- Push-pull link between a submersible pilot's steering lever and the tiller arm behind him.
- Datum: the lever's ball. In mid-position the tiller's ball lies 818 mm aft, 196 mm inboard and 22 mm higher.
- The lever swings fore and aft about a crosswise axis. The tiller swings about 31° each way about a vertical axis. Both arms are 90 mm long.
- Each end screws into a bought rod end: M12 inside thread 22 mm deep, 50 mm from ball centre to the shank's end, with a 6 mm lock nut.
- Each rod end can tilt about 10° on its ball before it touches the nut.
- Force: up to 650 N, push or pull.
- Damp, salty cabin. Length must be adjustable. One a year.

A straight rod would leave the lever's ball at atan(196/818) = 13.5° to its plane, and the rod end only tilts 10°. So the rod is cranked: both ends run fore and aft, and the middle crosses over at about 18°. Both cranks are alike, so its weight balances about the line between the balls and it doesn't roll over.

Cranking adds bending. The thread's inner end lies about 15 mm off the line between the balls, so 650 N gives 10 N m there. On a thread core of about 10 mm that is 100 MPa, which 316 stands without paint.

The bar is 12.7 mm, turned down and threaded M12 for 34 mm at each end. 18 mm enters the rod end, and the rest leaves room for the lock nut and for setting the length. It is threaded while straight, then bent twice to a 40 mm radius.

The model, in CadQuery:

```python
"""Helm rod. Cranked alike at both ends, it balances between its balls.

The origin is the lever's ball and x runs aft. y leans 6.5 degrees up from inboard, so the tiller's ball lies at (818, 197, 0).
"""

import math
import cadquery as cq

T13 = 12.7
AXIS_Z = 690
HULL_R = 533.4
AFT_X = 2990
KNUCKLE_R = 181
BOSS_LONG = 170
WASHER_T = 2
END_PLAY = 0.25
ARM_T = T13
LEVER_X = 2200
LEVER_Y = 275
LEVER_Z = 1095
LEVER_FLANGE = 3
PUSH_R, HELM_KINK = 90, 110
TILLER_X = 3018
TILLER_PROUD = 5
LINK_D = 12.7
LINK_BEND_R = 40
LINK_THREAD = 34
LINK_SPACER = 6


def leg(hypotenuse, other):
    return math.sqrt(hypotenuse**2 - other**2)


TILLER_TOP = AXIS_Z + HULL_R - KNUCKLE_R + leg(KNUCKLE_R, TILLER_X - AFT_X) + TILLER_PROUD
ARM_AT = WASHER_T + END_PLAY  # from a boss's end to the arm or hub on it

ROD_END_WIDTH = 16
ROD_END_H = 50
ROD_END_TAP = 22
BALL_AT = ARM_T + LINK_SPACER + ROD_END_WIDTH / 2
LINK_START = ROD_END_H - ROD_END_TAP + 4
HELM_BALLS = [
    cq.Vector(LEVER_X, -LEVER_Y + LEVER_FLANGE + ARM_T - BALL_AT, LEVER_Z - PUSH_R),
    cq.Vector(TILLER_X, -PUSH_R, TILLER_TOP - BOSS_LONG - ARM_AT - BALL_AT),
]
HELM_SPAN = HELM_BALLS[1] - HELM_BALLS[0]
HELM_OFFSET = math.hypot(HELM_SPAN.y, HELM_SPAN.z)

slope = math.atan2(HELM_OFFSET, HELM_SPAN.x - 2 * HELM_KINK)
setback = LINK_BEND_R * math.tan(slope / 2)  # from a kink's corner to the ends of its bend
dx, dy = setback * math.cos(slope), setback * math.sin(slope)
thread_end = LINK_START + LINK_THREAD
far_kink = HELM_SPAN.x - HELM_KINK

path = (
    cq.Workplane("XY")
    .moveTo(thread_end, 0)
    .lineTo(HELM_KINK - setback, 0)
    .tangentArcPoint((HELM_KINK + dx, dy), relative=False)
    .lineTo(far_kink - dx, HELM_OFFSET - dy)
    .tangentArcPoint((far_kink + setback, HELM_OFFSET), relative=False)
    .lineTo(HELM_SPAN.x - thread_end, HELM_OFFSET)
)
rod = cq.Workplane("YZ", origin=(thread_end, 0, 0)).circle(LINK_D / 2).sweep(path)
for end in ((LINK_START, 0, 0), (HELM_SPAN.x - thread_end, HELM_OFFSET, 0)):
    rod = rod.union(cq.Workplane("YZ", origin=end).circle(12 / 2).extrude(LINK_THREAD))  # M12

result = rod
```
